Two equal fingers on a parallel gripper take sample cups out of laboratory machines. Distances run outward from the gripper's face.

- The jaws' outer faces are 48 mm apart when open, and each moves in by 10 mm. A finger lies on each face, which ends at 32 mm.
- Each jaw has M5 threads at 10 and 24 mm, with 8 mm centring sleeves that stand out by 2.3 mm.
- Cups lie square to the fingers, centred at least 150 mm out. Bodies are 40 to 45 mm across. Some cups are held by a rim of 45 to 53 mm just above or below the finger instead.
- A cup must centre itself.
- Grip: 140 N. The gripper allows fingers up to 200 mm long.
- Cement dust; 1,200 a year.

Each finger is a bar, 12 × 22 × 200 mm, milled from flat 6061-T6: light at the end of an arm, and anodised against dust. The cup's centre lies at 173 mm. Gripping bends it most at the outer screw: 140 × 149 = 20.9 N m. Less the 10 mm counterbore the modulus is 288 mm³, so the stress is 72 MPa.

A 120° vee, 24 mm wide, is cut across the inner face. Two of them centre bodies from 37 to 47 mm, and 5 mm of metal remains behind the vee.

For the rims, two holes cross the finger at 160 and 186 mm. They are 5.98 mm across, to hold 6 mm pins whose ends stand out above and below. Four such ends centre a rim from 42 to 59 mm.

At the root, 8 mm seats, 2.5 mm deep, fit the centring sleeves. The screw heads are sunk, so they catch on nothing in a machine. The pins' ends stand out by 9 mm above and below, and need that room there.

The part in CadQuery (millimetres):

```python
"""Finger. The two vees centre a sample cup of 37 to 47 between the fingers; the ends of the four pins take rims of 42 to 59."""

import math
import cadquery as cq

CLEARANCE, COUNTERBORE = 5.5, 10  # M5
LEAD_IN = 0.5  # chamfer at the mouths of the sleeves' seats
PRESS = 0.02
JAW_X = 24
FINGER, FINGER_PIN, FINGER_PINS = (12, 22, 200), (6, 40), (160, 186)
VEE_WIDTH, VEE_ANGLE = 24, 120
VEE_AT, VEE_DEPTH = sum(FINGER_PINS) / 2, VEE_WIDTH / 2 / math.tan(math.radians(VEE_ANGLE / 2))
SCREW_GRIP, SCREW_POINTS = 6, [(0, 10), (0, 24)]
SLEEVE, SLEEVE_SEAT = (5.5, 8, 4.8), 2.5  # centring sleeves round the finger's screws: bore, outside, length; their seats' depth

wide, high, long = FINGER

finger = (
    cq.Workplane("YZ", origin=(JAW_X, 0, 2))
    .center(0, long / 2)
    .rect(high, long)
    .extrude(wide)
    .edges("|X")
    .fillet(2)
)

# screw holes, counterbored from the outer face
finger = (
    finger.copyWorkplane(cq.Workplane("YZ", origin=(JAW_X + wide, 0, 0)))
    .pushPoints(SCREW_POINTS)
    .cboreHole(CLEARANCE, COUNTERBORE, wide - SCREW_GRIP)
)

# sleeve seats in the joint face
seats = (
    cq.Workplane("YZ", origin=(JAW_X, 0, 0))
    .pushPoints(SCREW_POINTS)
    .circle(SLEEVE[1] / 2)
    .extrude(SLEEVE_SEAT)
)
finger = (
    finger.cut(seats)
    .faces("<X")
    .edges(cq.selectors.RadiusNthSelector(-1))
    .chamfer(LEAD_IN)
)

# pin holes
pins = (
    cq.Workplane("XZ")
    .pushPoints([(JAW_X + wide / 2, z) for z in FINGER_PINS])
    .circle((FINGER_PIN[0] - PRESS) / 2)
    .extrude(high, both=True)
)

# vee
vee = (
    cq.Workplane("XZ")
    .polyline([
        (JAW_X, VEE_AT - VEE_WIDTH / 2),
        (JAW_X + VEE_DEPTH, VEE_AT),
        (JAW_X, VEE_AT + VEE_WIDTH / 2),
    ])
    .close()
    .extrude(high, both=True)
)

result = finger.cut(pins).cut(vee)
```
